Each side of a 30 t flat-deck cart's welded steel frame has two upright lengthwise webs, and this part ties them together in line with a cross beam. From the cart's centreline, the facing sides of the webs stand at 628.5 and 1,021.5 mm. From the floor, the tops of their bottom flanges are at 125.4 mm and the deck's underside is at 534.1 mm, and lengthwise fillet welds run through all four corners of that opening. If a 10 t piece stands over a single cross beam, half goes to each side and up to 50 kN crosses this part as vertical shear. It works indoors, and 320 are needed a year.

The part has to fill an opening of 393 x 409 mm and carry 50 kN of shear between two webs. A flat plate welded in does that, so it is laser cut from 9.53 mm S355.

All four corners are cut back by 25 mm, so that the lengthwise welds run past without a stop. That leaves 359 mm of straight edge against each web.

A 180 mm hole in the middle takes out 1.9 kg. The weakest upright section is then (409 − 180) × 9.53 = 2,180 mm², and 50 kN gives an average shear of 23 MPa. That is low for this steel, so the plate needs no stiffener or rim round the hole.

CAD program (CadQuery, mm):

```python
"""Diaphragm, drawn lying flat: x runs outward from the cart's centreline, y up from the floor."""

import cadquery as cq

HEIGHT = 550
DECK_T = 15.88
UNDER = HEIGHT - DECK_T
WEB_T, GUSSET_T = 19.05, 9.53
FLAT_T = 25.4
BEAM_Z = 100
WEB_Z = BEAM_Z + FLAT_T
SNIPE = 25  # corners cut away where a weld runs past
TRACK = 1650
HUB_HALF = 125  # from the middle of a drive wheel to its hub faces
HOUSING_AT = 81  # from a half shaft's seating face to the middle of its housing
OUTER_Y, INNER_Y = TRACK / 2 + HUB_HALF + HOUSING_AT, TRACK / 2 - HUB_HALF - HOUSING_AT


def sniped(start, end, low):
    """A web that is fitted between two others."""
    return (
        cq.Workplane("XY", origin=((start + end) / 2, (low + UNDER) / 2, 0))
        .box(end - start, UNDER - low, GUSSET_T)
        .edges("|Z")
        .chamfer(SNIPE)
    )


web = (
    sniped(INNER_Y + WEB_T / 2, OUTER_Y - WEB_T / 2, WEB_Z)
    .faces(">Z")
    .workplane(origin=(TRACK / 2, (WEB_Z + UNDER) / 2, 0))
    .hole(180)
)

result = web
```
